- Leads the 4 mm cable of a fork-tip switch along the inside of a pallet fork, and protects it from the support leg that enters the fork at every lowering.
- Fork: a channel open downward, 960 mm long from the heel, with 12 mm radii inside its upper corners.
- Heights from the flange's lower edge: a reinforcing strip ends at 30 mm, and the fork's top begins at 52 mm.
- The leg leaves 16.5 mm beside the flange.
- The cable comes through the carriage plate at the heel, 40 mm up, and bends toward the fork's middle beyond the far end.
- A damaged cable must be replaceable. 200 a year, dry halls.

A clipped cable could sag into the leg's way, so it gets a steel tube, welded into the fork. Plain S235 tube of 9.5 mm with a 1.2 mm wall has a bore of 7.1 mm. A 4 mm cable can be drawn through it and pulled out again.

The tube lies against the flange with its centre 40 mm up, level with the cable's way in, just where the corner's radius begins. There it clears the strip below by 5 mm and the leg by 7 mm.

It is sawn to 930 mm. It begins 10 mm from the heel, clear of the carriage plate's weld, and ends 20 mm before the end of the fork, so that the cable has room to turn toward the middle. No bends or holes are needed. A sawn edge can cut the cable as it is drawn through or where it turns, so both ends are deburred, and rounded inside to a radius of 0.5 mm, before the tube is welded in.

The part in FreeCAD (millimetres):

```python
"""Fork conduit, drawn along z from its far end at 0 toward the heel; CONDUIT_X counts from the heel, negative toward the far end."""

import FreeCAD as App
import Part
from FreeCAD import Vector

FORK_L = 960
CONDUIT_D = 9.525
CONDUIT_WALL = 1.2
CONDUIT_EDGE = 0.5  # rounds both ends of the bore, before welding, so that they don't cut the cable
CONDUIT_X = (20 - FORK_L, -10)

length = CONDUIT_X[1] - CONDUIT_X[0]
bore_r = CONDUIT_D / 2 - CONDUIT_WALL

conduit = Part.makeCylinder(CONDUIT_D / 2, length)
conduit = conduit.cut(Part.makeCylinder(bore_r, length))
bore_ends = [e for e in conduit.Edges if isinstance(e.Curve, Part.Circle) and abs(e.Curve.Radius - bore_r) < 1e-4]
conduit = conduit.makeFillet(CONDUIT_EDGE, bore_ends)

result = conduit
Part.show(result)
```
